- Seals the joint between a motor's rear bracket and its encoder cover against dust and water jets.
- Bracket face: flat, a cross 80 across the flats with arms 52 wide, inner corners R7.5, outer corners R2. On top a part 26 wide rises to 45 from the axis. Four counterbores 6.5 across open in the face at (±21, ±35), for screws whose heads lie below it.
- The cover's rim follows the same outline with a wall 2 wide. Metal stops hold it 1.55 off the bracket.
- On one side, 12 above the axis, a notch 8.5 wide and 8.4 high breaks the rim. The encoder lead's rubber grommet, 8.6 high when free, fills it and rests on the gasket.
- A round platform 73.4 across stands up from the bracket inside the joint.
- M3 screws pass through the joint at (±35, ±21) from the axis. Each has a sealing washer under its head.
- Temperature up to 115 °C, with some oil mist.
- 10,000 a year.

The gap is fixed at 1.55, so thickness sets the squeeze. A 2 mm sheet is pressed by 0.45, or 22 percent, a moderate squeeze for a flat rubber seal. Under the grommet it is less: gasket and grommet are 10.6 high together and are pressed into 9.95, or by about 6 percent. That is the seal's weakest spot, so try it with a water jet before the motor is released. FKM stands the heat and the oil.

The outside follows the joint's outline. The band is about 3 wide, which covers the 2 mm rim with some to spare inside. It can't be much wider: its inner edge clears the round platform by 0.13 at the corners and 0.25 at the flats. That close fit also centres the gasket during assembly. A round platform can't stop it turning, so line it up with the bracket's outline before the cover goes on.

The four counterbores reach 1.3 under the band, but leave 1.75 of flat face under the rim, so the seal runs on unbroken.

The four screws pass inside the band, about 0.4 clear of it, so it needs no holes. Their own holes lead inside the seal, so the washers under their heads must keep the water out there. It is a plain flat shape, cut from sheet with a steel-rule die.

CAD program (OpenSCAD, mm):

```openscad
// Cover gasket.

$fn = 96;

HALF = 40;
LOBE = 26;
LOBE_R = 2;
RELIEF_R = 7.5;
GASKET_T = 2;
GASKET_W = 3;
CAST_R = 1;
OUTLET_W = 26;
OUTLET_Y = 45;

module body_section(inset = 0, relief = RELIEF_R) {
    offset(r = LOBE_R) offset(delta = -LOBE_R)
        offset(r = -relief) offset(delta = relief) {
            square([2 * (HALF - inset), 2 * (LOBE - inset)], center = true);
            square([2 * (LOBE - inset), 2 * (HALF - inset)], center = true);
        }
}

module outlet_section(inset = 0) {
    width = OUTLET_W - 2 * inset;
    translate([-width / 2, LOBE - inset])
        offset(r = CAST_R) offset(delta = -CAST_R)
            square([width, OUTLET_Y - LOBE]);
}

linear_extrude(GASKET_T)
    difference() {
        union() {
            body_section();
            outlet_section();
        }
        body_section(GASKET_W + 0.05, RELIEF_R + GASKET_W + 0.05);
        outlet_section(GASKET_W + 0.05);
    }
```
